Flat mains heaters are clamped to an oven chamber by M6 studs, and on each stud a small insulator must centre the layers so that the live ribbon, whose edge passes 9.9 mm from the stud's axis, keeps its distance from earthed metal. Measured outward from the chamber wall, the stud has a flange 7.5 mm in diameter up to 0.8 mm; then come a spreader with an 11 mm hole up to 3.04 mm, mica layers with 10.5 mm holes up to 5.05 mm, and a steel clamping plate with a 10.5 mm hole up to 6.57 mm, on which a flange nut bears. With 16 studs in each of 600 ovens a year, 9600 are needed, for up to 220 V to earth and about 300 °C.

At 300 °C and mains voltage the choice is a ceramic. Steatite insulates well and is cheap to press and fire, and 9600 a year pays for the die. The shape suits pressing: a straight ring, 10 mm outside, 6.4 mm bore, 5 mm long, with 0.3 mm chamfers on the outer edges.

The 10 mm diameter leaves 0.25 mm round it in the mica and the plate. With all layers central, the mica keeps 9.9 − 5.25 = 4.6 mm between the ribbon and the edge of its hole. If the mica that carries the ribbon and the one beside it take up their play in opposite directions, 4.6 − 2 × 0.25 = 4.1 mm is left.

The bore passes the M6 thread but not the 7.5 mm flange, so the ring stands on the flange at 0.8 mm and ends at 5.8 mm. That is 0.75 mm inside the steel plate, of which 0.45 mm has the full diameter and the rest is chamfer, enough to centre it, and 0.77 mm below the plate's outer face. The nut therefore clamps the plate and never the ceramic, which could crack. The ring's wall is 1.8 mm.

CAD program (build123d, mm):

```python
"""Stud bush. z = 0 is the end on the stud's flange, 0.8 mm out from the chamber wall; z runs outward."""

from build123d import *

STUD_BUSH, STUD_BUSH_BORE, STUD_BUSH_LENGTH = 10, 6.4, 5
CUT = Mode.SUBTRACT


def boss(diameter, start, end, at=((0, 0),), plane=Plane.XY, mode=Mode.ADD):
    with BuildSketch(plane.offset(start)) as outline:
        with Locations(*at):
            Circle(diameter / 2)
    extrude(outline.sketch, end - start, dir=plane.z_dir, mode=mode)


def holes(diameter, start, end, at=((0, 0),), plane=Plane.XY):
    boss(diameter, start, end, at, plane, CUT)


with BuildPart() as bush:
    boss(STUD_BUSH, 0, STUD_BUSH_LENGTH)
    chamfer(bush.edges().filter_by(GeomType.CIRCLE), 0.3)
    holes(STUD_BUSH_BORE, 0, STUD_BUSH_LENGTH)

result = bush.part
```
